- The moving part of a toy's on-off switch: a finger pushes it 3 mm, and it must click and stay at either end.
- Datum: the deck, under the contact's middle with the switch on. It moves to +y for off.
- Cover: roof underside at z = 14.0, inside width 11.1 mm. Its slot is 5.9 wide and 8.6 long, centred on y = -0.5, and the roof is 1.2 thick there.
- Both side walls carry an upright ridge at y = 6.9, with its crest at x = ±4.95 and flanks at 35 degrees.
- Floor at z = 10.5; two contact strips lie on it, up to 10.8, and keep within x = ±2.7 where the slider passes.
- It carries a sprung contact leaf, 4 mm wide and 0.1 thick, with a flat 2.4 long and a 1.5 hole. The flat's upper face must sit at z = 12.55, and the leaf pushes up with under 1 N.
- Fixed posts begin at y = ±10.4.
- See-through; 50,000 a year.

Knob, carrier and click springs can be one moulding, which saves a loose spring. PC is clear and stands repeated bending.

The click comes from two side springs, 1.05 mm thick, each with a rounded nub. They are free for 8.9 mm, and the ridges push each nub in by 0.55 mm. The strain is 1.5 x 1.05 x 0.55 / 8.9² = 1.1%. Each spring presses with about 1.7 N, so the finger needs 2 x 1.7 x tan 35° = 2.4 N plus friction, say 3 N. The nubs sit 1.5 mm before the ridges when on and 1.5 mm past them when off, so the springs rest unloaded and don't creep.

A 5.6 mm knob in the 8.6 mm slot gives exactly 3 mm of travel. It is hollow, to avoid a sink mark.

Under the 1.4 mm plate a 1.3 mm pip enters the leaf's hole, and two rails 4.2 mm apart keep the leaf straight.

At 12.4 mm long the slider stays clear of the posts at full travel. Everything draws up or down.

The model, in OpenSCAD:

```openscad
// Switch slider. The origin is on the deck under the bridge's middle; the knob stands forward of it.

$fn = 96;
eps = 0.01;

DRAFT = 0.6;

function lean(height, draft = DRAFT) = abs(height) * tan(draft);

SWITCH_FLOOR = 10.5;
SWITCH_TOP = 15.2;
KNOB_D = 5.6;
KNOB_TOP = 20;
KNOB_Y = -2;
KNOB_R = 0.7;
SLIDER_W = 10.7;
SLIDER_L = 12.4;
CLICK_X = 4.38;
CLICK_T = 1.05;
CLICK_SLOT = 1;
CLICK_ROOT = -3.5;
NUB_AT = [4.75, 5.4];
NUB_R = 0.75;
STRIP_T = 0.3;
BRIDGE_T = 0.1;
BRIDGE_W = 4;
BRIDGE_FLAT = 2.4;
BRIDGE_LEG = 4.6;
BRIDGE_R = 0.6;
BRIDGE_ANGLE = 20;
BRIDGE_HOLE = 1.5;
STRIP_Z = SWITCH_FLOOR + STRIP_T;
SWITCH_ROOF = SWITCH_TOP - 1.2;
SLIDER_Z = STRIP_Z + BRIDGE_T + BRIDGE_LEG * sin(BRIDGE_ANGLE)
    + (2 * BRIDGE_R + BRIDGE_T) * (1 - cos(BRIDGE_ANGLE));
SLIDER_TOP = SWITCH_ROOF - 0.05;

// An outline drawn on XY, extruded down from the top z to the bottom z.
module prism(top, bottom) {
    translate([0, 0, top])
        mirror([0, 0, 1])
            linear_extrude(top - bottom)
                children();
}

// A rectangle with rounded corners.
module pad(width, length, r) {
    offset(r)
        square([width - 2 * r, length - 2 * r], center = true);
}

module spring() {
    translate([CLICK_X, 0])
        square([CLICK_T, SLIDER_L], center = true);
    translate(NUB_AT)
        circle(NUB_R);
}

// The round knob, narrowing by its draft to a rounded top edge.
module knob() {
    r_top = KNOB_D / 2 - lean(KNOB_TOP - SLIDER_TOP);
    r_arc = r_top + lean(KNOB_R) - KNOB_R / cos(DRAFT);
    steps = 24;
    rotate_extrude()
        polygon(concat(
            [
                [0, SLIDER_TOP - 0.5],
                [KNOB_D / 2, SLIDER_TOP - 0.5],
                [KNOB_D / 2, SLIDER_TOP]
            ],
            [for (i = [0 : steps])
                let (a = DRAFT + (90 - DRAFT) * i / steps)
                [r_arc + KNOB_R * cos(a), KNOB_TOP - KNOB_R + KNOB_R * sin(a)]],
            [[0, KNOB_TOP]]
        ));
}

module slider() {
    prism(SLIDER_TOP, SLIDER_Z) {
        pad(2 * (CLICK_X - CLICK_T / 2 - CLICK_SLOT), SLIDER_L, 0.5);
        translate([0, (CLICK_ROOT - SLIDER_L / 2) / 2])
            pad(SLIDER_W, SLIDER_L / 2 + CLICK_ROOT, 0.5);
    }
    prism(SLIDER_TOP, SWITCH_FLOOR + 0.2) {
        spring();
        mirror([1, 0]) spring();
    }
    for (side = [-1, 1])
        translate([side * (BRIDGE_W + 0.95) / 2, 0, 0])
            prism(SLIDER_Z + 0.5, SLIDER_Z - 0.7)
                square([0.75, BRIDGE_FLAT], center = true);
    prism(SLIDER_Z + 0.5, SLIDER_Z - 0.9)
        circle(d = BRIDGE_HOLE - 0.2);
    translate([0, KNOB_Y, 0])
        knob();
}

difference() {
    slider();
    translate([0, KNOB_Y, SWITCH_ROOF])
        cylinder(
            h = KNOB_TOP - SWITCH_ROOF + eps,
            r1 = 2.2 / 2 - lean(KNOB_TOP - SWITCH_ROOF, 1),
            r2 = 2.2 / 2 + lean(eps, 1)
        );
}
```
